Front half of an IP65 switch box, taken off for wiring. Datum: box centre, heights from the wall.
- Base: rim 124.4 x 99.4 at z = 41; a sealing tongue inside it, 121.6 x 96.6 outside and 1.6 thick, tops out at z = 43. Screw towers at (±52.5, 0), tops also at z = 43. A tab at the +x end, y = -4.5, is 15 wide and 3 high.
- Foam seal, 3 mm, between cover and tongue, to be squeezed by a third.
- Two plastic screws on the tower axes: head 10.5 mm, seated at z = 69.5; M8 x 1.25 on the last 17 of 42.5 mm, waist 6.2 mm. They must stay with the removed cover.
- Handle collar: seats at z = 72, hub 19 mm on the centre; 3.5 x 16 mm thread-forming screws at (15, -15) and (-13, 17), heads seated at z = 76.5.
- The switch inside: a 27 mm turret on the centre reaches z = 64, and the shaft runs on to z = 72 within the collar's hub. The plate round the turret, 34 x 68 mm (x by y), is at z = 56.5, with two screw heads up to z = 60.6 at (12, 29.5) and (-12, -28.5).
- 690 V inside, no reliance on earth, -25 to +40 °C; 50,000 a year.

Like any wall between hands and 690 V with no earth to rely on, this one is insulating: flame-retardant polycarbonate, moulded, 3 mm thick.

The foam's squeeze shouldn't depend on how hard someone tightens the screws. So the shoulder for the foam is at z = 45, and an 11.5 mm stop round each screw lands on the tower at z = 43. The foam always ends at 2 mm.

The screws run in towers outside the sealed room. Under each head is a short M8 thread, two pitches long. The screw winds through it once; after that its 6.2 mm waist turns freely in the 6.65 mm crests and the screw can't fall out.

The skirt is 125 x 100 mm and hangs over the tongue. Its notch takes the base's tab, so the cover fits one way. The collar's screws enter blind bosses with 2 mm left below the pilots, so they open no path for water. The centre hole is 19.3 mm.

CAD program (CadQuery, mm):

```python
"""Cover."""

import cadquery as cq
import math

DRAFT = 0.5
BOX_DRAFT = 1
LENGTH, WIDTH, HEIGHT, CORNER, WALL = 125, 100, 72, 3.5, 3
SEAM = 41
SKIRT_H, FLARE_H, FLARE = 3.5, 3.5, 1.5
SKIRT_T, TONGUE_H = 1.5, 2
FOAM_T = 3
FOAM_SQUEEZE = 1
TONGUE_Z = SEAM + TONGUE_H
SHOULDER_Z = TONGUE_Z + FOAM_T - FOAM_SQUEEZE
KEY_Y, KEY_W, KEY_H = -4.5, 15, 3  # a tab in the skirt's notch: the cover fits one way only
TOWER_W = 16
STOP_D = 11.5
SCREW_X = 52.5
HEAD_D = 10.5
HEAD_SEAT = 69.5
SCREW_D = 8
SCREW_PITCH = 1.25
SCREWS = [(SCREW_X, 0), (-SCREW_X, 0)]
KEEPER_Z = HEAD_SEAT - 2 * SCREW_PITCH  # each screw winds through a short thread in the cover, and is then captive by its waist
COLLAR_SEAT = 4.5
COLLAR_SCREWS = [(15, -15), (-13, 17)]
HUB_D = 19
BOSS_D = 8
FIX_L = 16
FIX_PILOT = 3


def drafted(z0, z1, size, at=((0, 0),), taper=DRAFT):
    """Extrudes a circle (d), a rounded rectangle (l, w, r) or a sketch from z0 to z1, narrowing on its way."""
    if isinstance(size, cq.Sketch):
        plan = size
    elif isinstance(size, tuple):
        length, width, radius = size
        plan = cq.Sketch().rect(length, width).vertices().fillet(radius).reset()
    else:
        plan = cq.Sketch().circle(size / 2)
    plane = cq.Plane(origin=(0, 0, z0), xDir=(1, 0, 0), normal=(0, 0, z1 - z0))
    prism = cq.Workplane(plane).placeSketch(plan).extrude(abs(z1 - z0), taper=taper).val()
    return cq.Workplane("XY").pushPoints(list(at)).eachpoint(lambda loc: prism.moved(loc))


def bore(z0, z1, size, at=((0, 0),)):
    """A hole or window with no draft."""
    return drafted(z0, z1, size, at, 0)


def mirrored(x, y):
    """A place and its images in both axes."""
    return sorted({(i * x, j * y) for i in (1, -1) for j in (1, -1)})


def rim(inset):
    """The box's outline, set in from the cover's skirt."""
    return LENGTH - 2 * inset, WIDTH - 2 * inset, max(CORNER - inset, 2)


def towers(z0, z1, width, inset, taper=DRAFT):
    """A U round each cover screw, which runs out to the end wall."""
    plan = (
        cq.Sketch()
        .push([(SCREW_X + 10, 0)])
        .slot(20, width)
        .reset()
        .rect(LENGTH - 2 * inset, WIDTH, mode="i")
    )
    tower = drafted(z0, z1, plan, taper=taper)
    return tower.union(tower.rotate((0, 0, 0), (0, 0, 1), 180))


def key_notch():
    return (
        drafted(SEAM, SEAM + KEY_H + 0.4, (6, KEY_W + 1.4, 1.5), [(LENGTH / 2 - SKIRT_T / 2, KEY_Y)], 8)
        .faces(">Z")
        .edges()
        .fillet(0.8)
    )


flare_z = SEAM + SKIRT_H
cover = (
    drafted(SEAM, flare_z, rim(0), taper=BOX_DRAFT)
    .faces(">Z")
    .wires()
    .toPending()
    .extrude(FLARE_H, taper=math.degrees(math.atan(FLARE / FLARE_H)))
    .faces(">Z")
    .wires()
    .toPending()
    .extrude(HEIGHT - flare_z - FLARE_H, taper=BOX_DRAFT)
    .faces(">Z")
    .edges()
    .fillet(1.2)
)
room = (
    drafted(SHOULDER_Z, HEIGHT - WALL, rim(FLARE + WALL), taper=BOX_DRAFT)
    .faces(">Z")
    .edges()
    .fillet(1)
)
cover = (
    cover.cut(drafted(SEAM, SHOULDER_Z, rim(SKIRT_T - 0.1), taper=BOX_DRAFT))
    .cut(room)
    .cut(key_notch())
)

# screw towers outside the sealed room, blind bosses for the collar, drive opening
tip = HEIGHT + COLLAR_SEAT - FIX_L
cover = (
    cover.union(towers(HEIGHT - WALL, SHOULDER_Z, TOWER_W, 3))
    .union(drafted(SHOULDER_Z, TONGUE_Z, STOP_D, SCREWS))  # stops pass the screws' force through the gasket to the base
    .cut(drafted(TONGUE_Z, KEEPER_Z, SCREW_D + 0.7, SCREWS))
    .cut(drafted(SHOULDER_Z, KEEPER_Z, 2.6, mirrored(SCREW_X + 5, 5.2)))
    .union(drafted(HEIGHT - WALL, tip - 3, BOSS_D - 0.5, COLLAR_SCREWS))
    .cut(drafted(HEIGHT, tip - 1, FIX_PILOT, COLLAR_SCREWS))
    .cut(bore(HEIGHT, HEIGHT - WALL, HUB_D + 0.3))
    .cut(drafted(HEIGHT, HEAD_SEAT, HEAD_D + 1.2, SCREWS, BOX_DRAFT))
    .cut(bore(HEAD_SEAT, KEEPER_Z, SCREW_D, SCREWS))
)

result = cover
```
